This shaft takes 48 N m, 100 N m at peak, from a helical wheel at 586 rpm and drives a spiral bevel wheel at right angles, in oil. From the crossing of the two axes, the bevel wheel (35 teeth, outer module 3.35, right-hand spiral of 30°, ratio 35:9) meshes from about 42 to 58 mm; taper bearing cones of 25 mm bore sit at 62 to 84 and 99 to 114, with a loose spacer sleeve of 30 mm outside diameter filling the room between them, the helical wheel of 22 mm bore with a 6 x 6 x 16 key at 114 to 134, and an M20 x 1 nut at 134 to 140 that clamps the row. The shaft enters through a 55 mm bore with the first bearing already on it, and must end before 143; 1,200 are made a year.

Nine teeth make a slim pinion. Its root is only about 18 mm across at the toe and 24 mm at the heel, less than the 25 mm bearing bore, so it cannot be a separate ring. Teeth and shaft are one piece of 16MnCr5.

The bar is turned, then the left-hand teeth are milled to finished size with fully rounded roots and a slight crown. Only the head is case hardened. Thread and key seat stay soft and tough, and the seats are ground.

The head is 36 mm across and passes the 55 mm bore easily. The tooth gaps run out over the collar behind it, with their floor still 0.5 mm above the bearing seat.

From there the diameters only fall: 25.025 for both cones, 22.04 for the pressed wheel and M20 x 1 for the nut, so everything goes on from one end. Counting only the 18.5 mm left under the wheel's key seat, 100 N m gives 80 MPa of shear.

The model, in build123d:

```python
"""Bevel pinion shaft."""

from math import acos, asin, atan, cos, hypot, log, pi, radians, sin, sqrt, tan
from build123d import *

LEAD_IN = 0.5
PRESS_FIT = 0.04
CONE_FIT = 0.025
WHEEL_X = 115
WHEEL_W = 18
WHEEL_HUB = 1
WHEEL_BORE = 22
BEVEL_MODULE, BEVEL_PINION_TEETH, BEVEL_WHEEL_TEETH = 3.35, 9, 35
BEVEL_PRESSURE, SPIRAL, BEVEL_PLAY = 22.5, 30, (0.1, 0.05)  # transverse pressure angle; play at the heel, taken off pinion and wheel
BEVEL_ADDENDA, BEVEL_CLEARANCE, BEVEL_THICKER = (0.85, 0.5), (0.3, 0.2), 0.14  # in modules; pinion, wheel
BEVEL_CROWN = (0.012, 0)  # share by which a gap widens toward toe and heel, so that the teeth bear in the middle
CONE_DISTANCE = BEVEL_MODULE * hypot(BEVEL_PINION_TEETH, BEVEL_WHEEL_TEETH) / 2
TOE = 42
PINION_HEEL = 58
HEAD_BEARING_X = 62
PINION_BEARING = (25, 52, 16.25, 15, 13)
TAIL_BEARING_X = WHEEL_X - WHEEL_HUB
NUT_X = WHEEL_X + WHEEL_W + WHEEL_HUB
PINION_SHAFT_END = 142
NUT_THREAD, NUT_RELIEF = (20, 1), (18.5, 2)
WHEEL_KEY = (6, 6, 16, 3.5, 2.8)


def flat(points, plane=Plane.XY, radius=0):
    """A polygon on a plane, with rounded corners if a radius is given."""
    with BuildSketch(plane) as sketch:
        with BuildLine():
            Polyline(*points, close=True)
        make_face()
        if radius:
            fillet(sketch.vertices(), radius)
    return sketch.sketch


def half_section(points):
    """(radius, z) points as the sketch of a turned shape."""
    return flat(points, Plane.XZ)


def stepped(start, steps, edge=LEAD_IN, inside=False):
    """(radius, z) along a shaft or bore of (diameter, end) steps, with every proud edge chamfered."""
    way, points = -1 if inside else 1, []
    radii = [d / 2 for d, _ in steps]
    for k, (r, z0, z1) in enumerate(zip(radii, [start] + [z for _, z in steps], [z for _, z in steps])):
        first = edge if k == 0 else min(edge, max(way * (r - radii[k - 1]), 0))
        last = edge if k == len(steps) - 1 else min(edge, max(way * (r - radii[k + 1]), 0))
        points += [(r - way * first, z0), (r, z0 + first)] if first else [(r, z0)]
        points += [(r, z1 - last), (r - way * last, z1)] if last else [(r, z1)]
    return [p for p, q in zip(points, [None] + points) if q is None or hypot(p[0] - q[0], p[1] - q[1]) > 1e-6]


def on_axis(points):
    return [(0, points[0][1]), *points, (0, points[-1][1])]


def ring_section(bore, outside, z0, z1):
    return half_section([(bore / 2, z0), (outside / 2, z0), (outside / 2, z1), (bore / 2, z1)])


def key_seat(key, shaft_d, z, angle=0):
    """The round-ended seat of a key, on the side of a shaft along z."""
    way = Vector(cos(radians(angle)), sin(radians(angle)), 0)
    with BuildSketch(Plane(way * (shaft_d / 2 - key[3]) + Vector(0, 0, z), x_dir=(0, 0, 1), z_dir=way)) as sketch:
        SlotOverall(key[2], key[0])
    return sketch.sketch


class Bevel:
    """One member of the spiral bevel pair: axis z, apex at the origin, spherical involute flanks on a logarithmic spiral, fully rounded roots."""

    def __init__(self, is_wheel):
        self.teeth, self.hand = (BEVEL_WHEEL_TEETH, 1) if is_wheel else (BEVEL_PINION_TEETH, -1)
        radius = BEVEL_MODULE * self.teeth / 2
        self.pitch = asin(radius / CONE_DISTANCE)
        self.base = asin(sin(self.pitch) * cos(radians(BEVEL_PRESSURE)))
        self.tip = self.pitch + atan(BEVEL_ADDENDA[is_wheel] * BEVEL_MODULE / CONE_DISTANCE)
        self.root = self.pitch - atan((BEVEL_ADDENDA[not is_wheel] + BEVEL_CLEARANCE[is_wheel]) * BEVEL_MODULE / CONE_DISTANCE)
        self.gap = (BEVEL_MODULE * (pi / 2 + self.hand * BEVEL_THICKER) + BEVEL_PLAY[is_wheel]) / radius
        self.crown = BEVEL_CROWN[is_wheel]
        # The root is the largest round that the gap holds; it meets the flanks on the form cone
        cones = [self.root + (self.pitch - self.root) * k / 200 for k in range(1, 201)]
        self.round, self.form = min((hypot(self.flank(cone) * self.square(cone), cone - self.root) ** 2 / (2 * (cone - self.root)), cone) for cone in cones)

    def involute(self, cone):
        cone = max(cone, self.base)
        return acos(min(cos(cone) / cos(self.base), 1)) / sin(self.base) - acos(min(tan(self.base) / tan(cone), 1))

    def square(self, cone):
        """What a turn about the axis measures square to the teeth."""
        return sin(cone) / hypot(1, tan(radians(SPIRAL)) * sin(cone) / sin(self.pitch))

    def flank(self, cone):
        return self.gap / 2 + self.involute(cone) - self.involute(self.pitch)

    def half_gap(self, cone):
        high = max(cone - self.root, 0)
        return self.flank(cone) if cone >= self.form else sqrt(high * (2 * self.round - high)) / self.square(cone)

    def in_root(self, share):
        """The cone at that share of the root's arc, from its bottom to the flank."""
        return self.root + self.round * (1 - cos(share * acos(1 - (self.form - self.root) / self.round)))

    def spiral(self, distance):
        return self.hand * tan(radians(SPIRAL)) * log(distance / CONE_DISTANCE) / sin(self.pitch)

    def ray(self, distance, cone, across):
        """The direction to a point of the first gap; across runs from -1 on one flank to 1 on the other."""
        along = (2 * distance - TOE - CONE_DISTANCE) / (CONE_DISTANCE - TOE)
        turn = self.spiral(distance) + across * self.half_gap(cone) * (1 + self.crown * along ** 2)
        return Vector(sin(cone) * cos(turn), sin(cone) * sin(turn), cos(cone))

    def section(self, distance):
        """The gap's section square to the pitch cone."""
        normal = self.ray(distance, self.pitch, 0)

        def point(cone, across):
            far = distance
            for _ in range(8):
                way = self.ray(far, cone, across)
                far = distance / way.dot(normal)
            return way * far

        left, right = ([point(self.form + (self.tip - self.form) * (k / 5.7) ** 1.3, across) for k in range(7)] for across in (-1, 1))
        root = [right[0], *[point(self.in_root(k / 4), 1 if k > 0 else -1) for k in range(3, -4, -1)], left[0]]
        peak = (left[-1] + right[-1]) - (left[3] + right[3]) / 2
        spline = lambda points: Edge.make_spline(points, parameters=list(range(len(points))))
        return Wire([spline(left), Edge.make_line(left[-1], peak), Edge.make_line(peak, right[-1]), spline(right[::-1]), spline(root)])

    def gap_solid(self):
        return Solid.make_loft([self.section(38 + 5 * k) for k in range(7)])


PINION = Bevel(False)
PINION_HEAD_R = PINION_HEEL * tan(PINION.tip)
PINION_HEAD = [(TOE * tan(PINION.tip), TOE), (PINION_HEAD_R, PINION_HEEL), (PINION_HEAD_R, HEAD_BEARING_X - 1.5), (PINION_HEAD_R - 1.5, HEAD_BEARING_X)]
PINION_STEPS = [(PINION_BEARING[0] + CONE_FIT, TAIL_BEARING_X - 1), (WHEEL_BORE + PRESS_FIT, NUT_X - 3), (NUT_THREAD[0], PINION_SHAFT_END)]
PINION_STEM = [(PINION_STEPS[0][0] / 2, HEAD_BEARING_X), *stepped(HEAD_BEARING_X, PINION_STEPS)[2:]]
WHEEL_KEY_X = TAIL_BEARING_X + 0.5 + WHEEL_KEY[2] / 2

with BuildPart() as part:
    revolve(half_section(on_axis(PINION_HEAD + PINION_STEM)), Axis.Z)
    with PolarLocations(0, BEVEL_PINION_TEETH):
        add(PINION.gap_solid(), mode=Mode.SUBTRACT)
    revolve(ring_section(NUT_RELIEF[0], NUT_THREAD[0] + 1, NUT_X - 3, NUT_X - 3 + NUT_RELIEF[1]), Axis.Z, mode=Mode.SUBTRACT)
    extrude(key_seat(WHEEL_KEY, WHEEL_BORE, WHEEL_KEY_X), amount=WHEEL_KEY[1], mode=Mode.SUBTRACT)

result = part.part
```
